- The work surface of a manual laser scriber: silicon cells lie on it, held flat by suction from below, while a focused 1,064 nm beam grooves them and runs off their edges.
- Cells: 156 to 210 mm square, 0.18 mm thick, whole, halved, quartered or broken. A 210 mm cell lies central; smaller ones share its rear right corner.
- Table: a recess 237 mm square with 8 mm corners and a flat ledge, milled to the depth that brings the plate's top level with the rim. The chamber inside the ledge is 218 mm square. The plate seals dry on the ledge.
- Pump: 1.3 l/s at free flow. Wanted: at least 4 kPa under whole, half and quarter cells; up to 9 kPa under a whole one.
- Focus holds over ±0.3 mm, sag included.
- A hand may press with 100 N.
- Silicon grit; wiped with alcohol each shift. 120 a year.

A metal table would be scribed wherever the beam leaves the cell. Borosilicate lets the beam through, and polished sheet is flat as bought.

- The plate is 236 mm square, so it rests on about 9 mm of ledge all round.
- At 6.5 mm thick it bows 0.00406 x 0.009 x 218⁴ / 1.5 million N·mm = 0.055 mm under 9 kPa. At 4 mm it would bow 0.24 mm, most of the focus range.
- It has 64 holes, 26 mm apart. Each is 0.8 mm wide and throttles its own leak: half a 210 mm cell leaves 32 open, which pass 32 x 0.5 mm² x 0.7 x 91 m/s = 1.0 l/s at 5 kPa.
- Countersinks 3 mm wide on the cell's side give the suction area: 64 x 7.1 mm² x 0.009 N/mm² = 4 N, against 0.3 N for plain holes.

Quarters and the smaller halves miss 4 kPa unless free holes are covered. The sheet is cut, edge ground and diamond drilled under water. Wear where the focus crosses the glass is to be tested.

CAD program (build123d, mm):

```python
"""Glass plate, its underside on z = 0. Grit finer than the holes drops through into the chamber; coarser grit can lodge in the countersinks."""

from build123d import *

GLASS, GLASS_T, GLASS_R = 236, 6.5, 8  # it spans the chamber, and bows 0.06 under a whole cell
SUCTION_HOLE, SUCTION_MOUTH, SUCTION_PITCH, SUCTION_COUNT = 0.8, 3, 26, 8  # each hole is its own throttle, so those that a half or broken cell leaves open leak little


def lifted(points, z):
    return [(x, y, z) for x, y, *_ in points]


def slab(w, h, r, t, place=Location(), mode=Mode.ADD):
    """A plate or pocket with round corners, from its place along z."""
    with BuildSketch(Plane(place)) as outline:
        RectangleRounded(w, h, r)
    extrude(outline.sketch, t, mode=mode)


SUCTION_POINTS = [tuple(spot.position) for spot in GridLocations(SUCTION_PITCH, SUCTION_PITCH, SUCTION_COUNT, SUCTION_COUNT)]

with BuildPart() as glass:
    slab(GLASS, GLASS, GLASS_R, GLASS_T)
    with Locations(*lifted(SUCTION_POINTS, GLASS_T)):
        CounterSinkHole(SUCTION_HOLE / 2, SUCTION_MOUTH / 2, counter_sink_angle=90)

result = glass.part
```
